Air at up to 8 bar passes from a valve positioner into the actuator under it, through their flat joint. Design the seal for that joint; it must also keep water out of the positioner.

From the shaft's axis, in mm:
- Shaft and its retaining ring need a 31 mm opening at (0, 0).
- Four M5 screws in 7 mm steel sleeves at (±40, ±15). Their holes lead into the positioner.
- First air path: the positioner's groove, 4.6 wide and open downward, runs from (49, 7) to the actuator's 4 mm port at (27, 0).
- Second air path: 4 mm port at (54, -21).

The positioner leaves a gap of 1.6 mm for the seal. Actuator face: 90 mm wide, 151 long. Plant air with traces of oil, -10 to +60 °C. We build 3,000 a year.

Oil in the air points to NBR. From 2 mm sheet, the 1.6 mm gap squeezes it by 20%. A steel-rule die cuts it in one stroke, so the shape can be as open as I like.

A full sheet would spread the screws' force over area that seals nothing. I keep only lands 3.2 mm wide: a ring round the 31 mm opening, an eye round each 7 mm sleeve, and a border round each air path. The first air opening is a 4 mm slot that follows the groove from (49, 7) to (27, 0).

Spokes, also 3.2 mm wide, tie the lands into one piece, so the fitter lays down a single gasket. The eye at (40, 15) needs no spoke, as it already runs into the slot's border.

The part in OpenSCAD (millimetres):

```openscad
// Mounting gasket.

$fn = 96;

function pairs(points) = [for (p = points, side = [-1, 1]) [p.x, side * p.y]];

SHEET = 2;
SEAL_W = 3;
MOUNT_HOLES = pairs([[-40, 15], [40, 15]]);
// air crosses the mounting face
PORT_A = [27, 0];
PORT_B = [54, -21];
AIR_D = 4;
SHAFT_HOLE = 31;
LIMITER_D = 7;
VALVE_X = 56;
VALVE_Y = 3;
POPPET_X = 7;
RETURN_IN = 4;
OUT_A = [VALVE_X - POPPET_X, VALVE_Y + RETURN_IN];

module disc(points, diameter) {
    for (point = points)
        translate(point)
            circle(d = diameter);
}

// A round-ended channel from start to end.
module slot(start, end, width) {
    hull()
        disc([start, end], width);
}

// A ring round the shaft, an eye at each screw and a land round each air port, tied by spokes.
module mount_seal() {
    land = SEAL_W + 0.2;

    disc([[0, 0]], SHAFT_HOLE + 2 * land);
    for (point = [MOUNT_HOLES[0], MOUNT_HOLES[1], MOUNT_HOLES[2], PORT_A])
        slot([0, 0], point, land);
    slot(MOUNT_HOLES[2], PORT_B, land);
    slot(OUT_A, PORT_A, AIR_D + 2 * land);
    disc([PORT_B], AIR_D + 2 * land);
    disc(MOUNT_HOLES, LIMITER_D + 2 * land);
}

module gasket() {
    linear_extrude(height = SHEET)
        difference() {
            mount_seal();
            disc([[0, 0]], SHAFT_HOLE);
            slot(OUT_A, PORT_A, AIR_D);
            disc([PORT_B], AIR_D);
            disc(MOUNT_HOLES, LIMITER_D + 0.1);
        }
}

gasket();
```
